- A black accent for the top of a toy car's bonnet cowl; it should rise toward the driver.
- Coordinates: x from the car's centre plane, y rearward from the nose, z up from the ground.
- It sits on the cowl's sunk panel. On the centre line that surface rises from z = 53.7 at y = 64 to about 56.3 at y = 81, and it is arched, falling 4.2 mm by x = ±20.
- Two 2.1 mm holes through the 1.3 mm panel, at x = 0, y = 72 and y = 78.
- Behind it the driver's helmet reaches forward to y = 84.4, and the driver is thrown straight up past it.
- Children handle it: no sharp points.
- 100,000 a year.

Black against a painted cowl is cheapest as a piece of its own, moulded in black ABS, because it needs no masking. The form is part of an egg, 14 mm across and 13.8 mm high at its fullest, sunk so far into the panel that only its back shows. It starts as a low tip near y = 64 and stands about 4 mm high at the rear.

I cut it off at y = 81.2, which leaves 3 mm to the helmet. The rear face leans slightly forward, so the mould opens upward.

At 4 mm it is thin enough to be solid. The underside copies the panel's arch, so no gap shows. Two 2 mm pegs pass through the panel and stop it from turning while the glue sets.

The model, in CadQuery:

```python
"""Crest."""

import cadquery as cq

LEAD_IN = 0.3
PEG = 2.0
COWL_RIDGE = [(38, 46.8), (64, 54.2), (86, 57.3)]  # (y, z)
CREST_PEGS = [(0, 72), (0, 78)]


def spigot(places, d, tip, root):
    """Pegs or journals with a chamfered tip."""
    return (
        cq.Workplane("XY", origin=(0, 0, tip))
        .pushPoints(places)
        .circle(d / 2)
        .extrude(root - tip)
        .faces("<Z")
        .edges()
        .chamfer(LEAD_IN)
    )


def egg(at, rx, ry, rz):
    """An ellipsoid with its poles on y and its seam underneath."""
    plane = cq.Plane(origin=(0, 0, 0), xDir=(0, 0, -1), normal=(0, 1, 0))
    ball = cq.Workplane(plane).sphere(1, combine=False).val()
    stretch = cq.Matrix([[rx, 0, 0, at[0]], [0, ry, 0, at[1]], [0, 0, rz, at[2]], [0, 0, 0, 1]])
    return cq.Workplane(obj=ball.transformGeometry(stretch))


def cowl_crown(lift=0):
    """All that lies under the cowl's crowned top."""
    arches = [
        cq.Workplane("XZ", origin=(0, y, 0))
        .moveTo(-20, z - 4.2 + lift)
        .threePointArc((0, z + lift), (20, z - 4.2 + lift))
        .lineTo(20, 30)
        .lineTo(-20, 30)
        .close()
        .val()
        for y, z in COWL_RIDGE
    ]
    return cq.Workplane(obj=cq.Solid.makeLoft(arches))


outline = (
    cq.Workplane("YZ")
    .polyline([(60, 50), (81.2, 50), (80.6, 62), (60, 62)])
    .close()
    .extrude(9, both=True)
)

crest = (
    egg((0, 82, 53.3), 7, 18, 6.9)
    .intersect(outline)
    .cut(cowl_crown(-0.5))
    .union(spigot(CREST_PEGS, PEG, 52.8, 57))
)

result = crest
```
